The right landing leg of a 28 kg spraying quadcopter must stand on rough ground and take hard landings. Datum: on the ground, under the rotors' centre.

- Two upright sockets, bored 18.2 mm, lie 142 mm to the right, one 135 mm ahead and one 215 mm behind. They are open from 315 mm up to a floor at 349 mm. An M4 bolt crosses each sideways at 327 mm.
- A crossbar's clamp, bored 18 mm, grips the front of the leg 181 mm to the right, 195 ahead and 162 up. Its M3 bolt passes through the leg, square to leg and crossbar.
- The leg must touch the ground at least 200 mm to the right, and reach at least 180 mm ahead and 260 behind.
- A 3 g landing puts 206 N on the front foot and as much on the rear.
- 600 a year; mud and farm chemicals.

One continuous tube can be both legs and the skid, with no joints to crack or fill with mud. The sockets set its diameter at 18 mm. I use 6061 with a 1.5 mm wall, solution treated, bent while still soft from the quench round a 40 mm radius, then aged to T6 and drilled, so that the holes come out true to the sockets.

The tube runs straight out of each socket to a bend at 293 mm, then splays until it stands 227 mm to the right. The skid rises 65 mm in its middle, so the ground touches only a front and a rear foot and a stone between them does not rock the aircraft.

The rear toe's bend is loaded worst, by a landing on the inner end of the rear foot, 180 mm ahead of it. If the rear leg takes all of that, 206 x 0.180 = 37 N m acts on 0.296 cm³, or 125 MPa, under half the alloy's yield. Anodising protects the surface.

CAD program (CadQuery, mm):

```python
"""Right leg."""

import math
import cadquery as cq

CLEAR3 = 3.4
ARM_Z = 371
FRONT, REAR = -1, 1
BOX = 40
BEAM_X = 142
FRAME_LOW = ARM_Z - BOX / 2
LEG_D, LEG_WALL, LEG_BEND, LEG_KNEE, TRACK = 18, 1.5, 40, 293, 227
LEG_Y, TOE_Y = {FRONT: -135, REAR: 215}, {FRONT: -266, REAR: 356}
SKID_HUMP, SKID_RISE = (-152, -80, 64, 136), 74
STUB_SCREW = 24
STUB_FLOOR = 2
TEE_Z = 162
TEE_BOLTS = (0, 30)


def leg_path(side):
    """Corners of the leg and skid loop, from the front socket to the rear one."""
    def splayed(y, z):
        return cq.Vector(side * (BEAM_X + (TRACK - BEAM_X) * (LEG_KNEE - z) / (LEG_KNEE - LEG_D / 2)), y, z)
    skid = zip((TOE_Y[FRONT], *SKID_HUMP, TOE_Y[REAR]), (LEG_D / 2, LEG_D / 2, SKID_RISE, SKID_RISE, LEG_D / 2, LEG_D / 2))
    tops = [cq.Vector(side * BEAM_X, LEG_Y[end], FRAME_LOW - STUB_FLOOR) for end in (FRONT, REAR)]
    return [tops[0], splayed(LEG_Y[FRONT], LEG_KNEE), *(splayed(y, z) for y, z in skid), splayed(LEG_Y[REAR], LEG_KNEE), tops[1]]


def tee_place(side):
    """On the front leg: y along the leg, x along the crossbar's end."""
    knee, toe = leg_path(side)[1:3]
    leg = (toe - knee).normalized()
    stem = (cq.Vector(-side, 0, 0) + leg * (side * leg.x)).normalized()
    return cq.Plane(knee + leg * ((TEE_Z - knee.z) / leg.z), xDir=stem, normal=stem.cross(leg))


def tee_hole(side, k):
    place = tee_place(side)
    return place.toWorldCoords((TEE_BOLTS[k], 0, LEG_D / 2)), place.zDir * -1, CLEAR3, LEG_D


def leg_holes(side):
    return [
        (cq.Vector(side * (BEAM_X + LEG_D / 2), y, FRAME_LOW - STUB_SCREW), cq.Vector(-side, 0, 0), 4.3, LEG_D)
        for y in LEG_Y.values()
    ] + [tee_hole(side, 0)]


corners = leg_path(-1)
holes = leg_holes(-1)

edges = []
last = corners[0]
for a, b, c in zip(corners, corners[1:], corners[2:]):
    into, out = (b - a).normalized(), (c - b).normalized()
    short = LEG_BEND * math.tan(into.getAngle(out) / 2)
    start, end = b - into * short, b + out * short
    edges.append(cq.Edge.makeLine(last, start))
    edges.append(cq.Edge.makeTangentArc(start, into, end))
    last = end
edges.append(cq.Edge.makeLine(last, corners[-1]))
path = cq.Wire.assembleEdges(edges)

tube = (
    cq.Workplane(cq.Plane(corners[0], normal=corners[1] - corners[0]))
    .circle(LEG_D / 2)
    .circle(LEG_D / 2 - LEG_WALL)
    .sweep(path)
)
for at, along, d, depth in holes:
    tube = tube.cut(cq.Workplane(cq.Plane(at, normal=along)).circle(d / 2).extrude(depth))

result = tube
```
